- Keeps loose cables off a turning shaft and its two couplings, and carries the cables that cross above.
- Datum: x from the shaft's axis, y along it from the middle, z above the rail.
- Shaft axis at z 88. Coupling sleeves are 68 mm in diameter, from y 61 to 106 each way; their hubs end at y ±150.5.
- Four posts with M5 threads end at z 126, at x ±32, y ±40.
- Another shaft crosses below at y 0, its top at z 66.
- A battery stands at x -45, cables hang at x 45, and crossing cables lie from z 129 upward.
- From y -52 to 88 the battery's sockets jut out to x -35, from z 131 upward. The battery lifts out upward.
- A reducer's face is at y -154.
- The couplings' set screws must be reachable in service.
- 200 a year.

Cables can reach the couplings from above and from both sides, so the guard is an inverted channel. It is 86 mm wide and 300 mm long, folded from 2 mm DC01. Inside, it clears the 34 mm sleeve radius by 7 mm at the sides and nearly 4 mm at the top. Outside, 2 mm remain to the battery and to the hanging cables.

Its top lies on the four posts, at z 128, just under the crossing cables. The legs end at z 72. That is 16 mm below the shaft's axis, yet 6 mm above the shaft that crosses underneath.

Four 5.5 mm holes take M5 screws from above. The battery's sockets overhang the guard by 8 mm, and the heads of the two screws on that side by nearly 2 mm, so the battery must be lifted out first. With the four screws out too and the crossing cables unplugged or moved aside, the guard lifts off and bares the set screws.

Laser cutting and two bends make it, with no welding, and zinc plating protects it.

The part in FreeCAD (millimetres):

```python
"""Shaft guard."""

import FreeCAD as App
import Part
from FreeCAD import Vector

SHEET = 2
BEND_R = 2
CLEAR = {3: 3.4, 4: 4.5, 5: 5.5, 6: 6.6, 8: 9, 10: 11, 14: 16}
FLOOR_Z = 16
GUARD, GUARD_LOW, GUARD_POST, GUARD_FEET = (86, 300), 72, 110, (32, 40)  # the channel that keeps the cables off the couplings


def square(a, b):
    return [(x, y) for x in (-a, a) for y in (-b, b)]


def rounded_block(half, top, radius):
    """A block as long as the guard, with its two long top edges rounded."""
    block = Part.makeBox(2 * half, GUARD[1], top - GUARD_LOW, Vector(-half, -GUARD[1] / 2, GUARD_LOW))
    edges = [
        e for e in block.Edges
        if abs(e.CenterOfMass.z - top) < 1e-6 and abs(abs(e.CenterOfMass.x) - half) < 1e-6
    ]
    return block.makeFillet(radius, edges)


GUARD_POSTS = square(*GUARD_FEET)

half, top = GUARD[0] / 2, FLOOR_Z + GUARD_POST + SHEET
guard = rounded_block(half, top, BEND_R + SHEET).cut(rounded_block(half - SHEET, top - SHEET, BEND_R))
for x, y in GUARD_POSTS:
    guard = guard.cut(Part.makeCylinder(CLEAR[5] / 2, SHEET, Vector(x, y, top - SHEET)))

result = guard
Part.show(result)
```
